We need the piece that ends a robot turret's turn. It hangs under the turret's rim and pushes a round boss along a rail.

Take the turning axis and the rim's underside as datums. The rim is 27 mm thick there and has three 17.5 mm holes in a straight row, 385 mm from the axis and 52 mm apart, open from above. A bearing ring of 355 mm radius lies just inside and reaches below the rim.

The boss is 44 mm across, centred 435 mm from the axis. It spans from 3 mm above the rim's underside to 30 mm below, where a wider collar begins. Contact should come when your piece's middle is about 6° from the boss's.

In an overrun the boss pushes back with 45 kN along the circle. Grit and dust are about. Each turret has two, so 2,400 a year.

The piece is flat and has to take one hard push, so I laser-cut it from 25 mm S235 plate. That leaves 5 mm above the boss's collar.

The root is 150 mm wide for the three holes and starts at 358 mm radius, 3 mm clear of the bearing ring. A nose runs out to 450 mm, past the boss's centre. It tapers from 54 to 36 mm and is about 44 mm wide at the contact, which with the 44 mm boss gives the 6°.

At the nose's root the lever is 435 - 402 = 33 mm: 45 kN x 33 mm / (25 x 54² / 6) = 122 MPa, about half of yield.

The holes are tapped M16 right through, so screws come from above and no nuts are needed. If the joint slips, an outer screw carries about 26 kN in shear, or 170 MPa on its stress area.

The model, in CadQuery:

```python
"""Stop dog. z is the turning axis and the nose points along +x; z = 0 is the lower face, and the top, at z = 25, lies against the rim's underside."""

import cadquery as cq


def symmetric(*points):
    """A closed outline from its half with v > 0, given along rising u."""
    return [(u, -v, r) for u, v, r in points] + list(points[::-1])


DOG_THICK = 25
DOG_R = 385
DOG = symmetric((358, 75, 0), (402, 75, 6), (402, 27, 10), (450, 18, 6))
DOG_SCREWS = [(DOG_R, 52 * k) for k in (-1, 0, 1)]
THREAD = 16


def dog_blank():
    blank = cq.Workplane("XY").polyline([(u, v) for u, v, _ in DOG]).close().extrude(DOG_THICK)
    for u, v, radius in DOG:
        if radius:
            corner = cq.selectors.NearestToPointSelector((u, v, DOG_THICK / 2))
            blank = blank.edges("|Z").edges(corner).fillet(radius)
    return blank


result = (
    dog_blank()
    .faces(">Z")
    .workplane(origin=(0, 0, DOG_THICK))
    .pushPoints(DOG_SCREWS)
    .hole(THREAD)
)
```
